On a key duplicating machine a sprung pin latches the swinging carriage. The operator pulls this knob with two fingers to free it.

Measured along the pin's axis from the face on which the knob rests:

- The pin ends in an M3 thread, from 1.3 to 7 mm out.
- The knob rests on a round body of 14 mm diameter with two flats 12 mm apart.
- It is pulled out by 4.5 mm, with up to 50 N.
- A fixed 10 mm handle rod passes above. Its axis lies 10 mm to one side. It is 21.2 mm above the pin's axis at the resting face and 14.2 mm above at 15 mm out, and closes in at the same slope beyond. The knob must never touch it.

Oily fingers must not slip off. 400 are needed a year.

Two fingers need a rim to hook behind, but the handle rod closes in on the knob as it is pulled. That settles the diameter. With a 19 mm rim the knob passes the rod with 1 mm to spare at full pull; a 22 mm rim would touch it.

The knob is turned from free-cutting steel 11SMnPb30 and zinc-plated. It starts as a 9 mm neck, 6 mm long, then widens in a cone to the rim at 12 mm. The fingers pull on the cone, so the grip does not depend on friction. The rim is 3 mm thick with a 0.6 mm chamfer on its outer edge, and the whole knob is 15 mm long.

The M3 hole is blind and 10 mm deep, so the pin's 7 mm end never bottoms and the knob seats on its face. At 50 N the M3 core sees only about 11 MPa.

The part in OpenSCAD (millimetres):

```openscad
// Trigger knob.

$fn = 96;

stem_r = 4.5;
stem_h = 6;
head_r = 9.5;
head_z = 12;
height = 15;
chamfer = 0.6;
hole_d = 3;
hole_depth = 10;
eps = 0.01;

module knob_body() {
    rotate_extrude()
        polygon([
            [0, 0],
            [stem_r, 0],
            [stem_r, stem_h],
            [head_r, head_z],
            [head_r, height - chamfer],
            [head_r - chamfer, height],
            [0, height]
        ]);
}

difference() {
    knob_body();
    translate([0, 0, -eps])
        cylinder(d = hole_d, h = hole_depth + eps);
}
```
